This fitting joins the end of a carbon tube, 16 mm outside and 14 mm inside, to a joint of a camera mast, and must pass 160 N along the tube, or 150 N across it, in damp air. Measured from the joint's axis, which crosses the tube's line at a right angle, the tube starts at 17 mm; the neighbour is either a 25 mm hub with four M3 screws on a 19.6 mm circle, at 45° to the tube, or a block with four M3 threads on that circle, in line with the tube and square to it. One hub is 24 mm deep along the joint's axis; the others are 14.5 mm deep with a 12 mm pilot, and beside them supports, whose heads reach 10 mm from the joint's axis and whose wider feet lie below the tube's swing, may leave only 11 mm to each side of the tube's middle plane, a plug inside the tube lets it be squeezed, and the yearly need is 160.

The fitting needs a flat tongue for the joint and a split bore for the tube. I mill both from one piece of aluminium 6061-T6, and anodise it to keep bare aluminium off the carbon in damp air.

The tongue lies 4 to 10 mm to one side of the tube's line. A hub 14.5 mm deep set on its inner face then ends at 10.5 mm on the other side, so tongue and hub fit between the supports. The ears of the split bore stand 15.5 mm out on that side, but they start 17 mm from the joint's axis and so clear the supports' heads by 7 mm.

The tube's bore runs from 17 to 33 mm, which leaves 4.5 mm between its block and the hub. A 2 mm slit and two M3 screws, 12 mm from the tube's line, close it. A 2 mm cross hole takes a pin that sets the tube's place and angle.

The eye has four M3 threads for a hub's screws and, 45° away, four 3.4 mm holes for screws into a block. One part so serves both neighbours.

The model, in build123d:

```python
"""Tube clamp. Eye about z, tube along +x; the tongue lies below the tube's axis and the slit above it."""

import math
from build123d import *

TUBE_D = 16
PLUG_L = 18
CLOCK_PIN = (2, 5)  # through each clamp and the tube's wall
PATTERN_R = 9.8  # hub pattern: holes on a 19.6 circle
PATTERN_BORE = 12
EYE_R = 13
TONGUE = (4, 10)  # its faces from the tube's axis
CLAMP_W = 22
CLAMP_FROM = 17
CLAMP_TO = 33
CLAMP_TOP = 8.5
EAR_W = 12
EAR_TOP = 15.5
SLIT = 2
PINCH = 12  # pinch screws from the tube's axis
PINCH_AT = [21, 29]
LOW = (Align.CENTER, Align.CENTER, Align.MIN)
HIGH = (Align.CENTER, Align.CENTER, Align.MAX)
CLEAR = {3: 3.4, 4: 4.5}
LEAD_IN = 0.4


def pattern(start):
    """Four holes of the hub pattern."""
    return [(PATTERN_R * math.cos(math.radians(a)), PATTERN_R * math.sin(math.radians(a))) for a in range(start, 360, 90)]


def turned(*points):
    """A solid of revolution about z through (radius, z) corners."""
    with BuildPart() as solid:
        with BuildSketch(Plane.XZ):
            Polygon(*points, align=None)
        revolve(axis=Axis.Z)
    return solid.part


def seat(d, depth):
    """A flat-bottomed bore down from z = 0, with a lead-in."""
    return turned((0, 0), (d / 2 + LEAD_IN, 0), (d / 2, -LEAD_IN), (d / 2, -depth), (0, -depth))


def facing(point, way):
    """A place whose z points that way."""
    return Plane(point, z_dir=way).location


CLOCK_AT = CLAMP_FROM + PLUG_L / 2

near, far = TONGUE
with BuildPart() as clamp:
    with BuildSketch(Plane.XY.offset(-far)) as tongue:
        Rectangle(CLAMP_TO, CLAMP_W, align=(Align.MIN, Align.CENTER))
        Circle(EYE_R)
        fillet(tongue.vertices().filter_by_position(Axis.X, 1, EYE_R), 6)
    extrude(amount=far - near)
    with BuildSketch(Plane.YZ.offset(CLAMP_FROM)):
        with Locations((0, -far)):
            Rectangle(CLAMP_W, far + CLAMP_TOP, align=(Align.CENTER, Align.MIN))
            Rectangle(EAR_W, far + EAR_TOP, align=(Align.CENTER, Align.MIN))
    extrude(amount=CLAMP_TO - CLAMP_FROM)
    with Locations(facing((CLAMP_TO, 0, 0), (1, 0, 0))):
        add(seat(TUBE_D, CLAMP_TO - CLAMP_FROM), mode=Mode.SUBTRACT)
    with Locations((CLAMP_TO, 0, 0)):
        Box(2 * (CLAMP_TO - CLAMP_FROM), SLIT, EAR_TOP, align=LOW, mode=Mode.SUBTRACT)
    with Locations(*[facing((x, 0, PINCH), (0, 1, 0)) for x in PINCH_AT]):
        Cylinder(CLEAR[3] / 2, EAR_W, align=LOW, mode=Mode.SUBTRACT)
        Cylinder(1.5, EAR_W, align=HIGH, mode=Mode.SUBTRACT)
    with Locations((0, 0, -near)):
        add(seat(PATTERN_BORE, far - near), mode=Mode.SUBTRACT)
    with Locations(*pattern(0)):
        Hole(CLEAR[3] / 2)
    with Locations(*pattern(45)):
        Hole(1.5)
    with Locations((CLOCK_AT, 0, 0)):
        Cylinder(CLOCK_PIN[0] / 2, far, align=HIGH, mode=Mode.SUBTRACT)

result = clamp.part
```
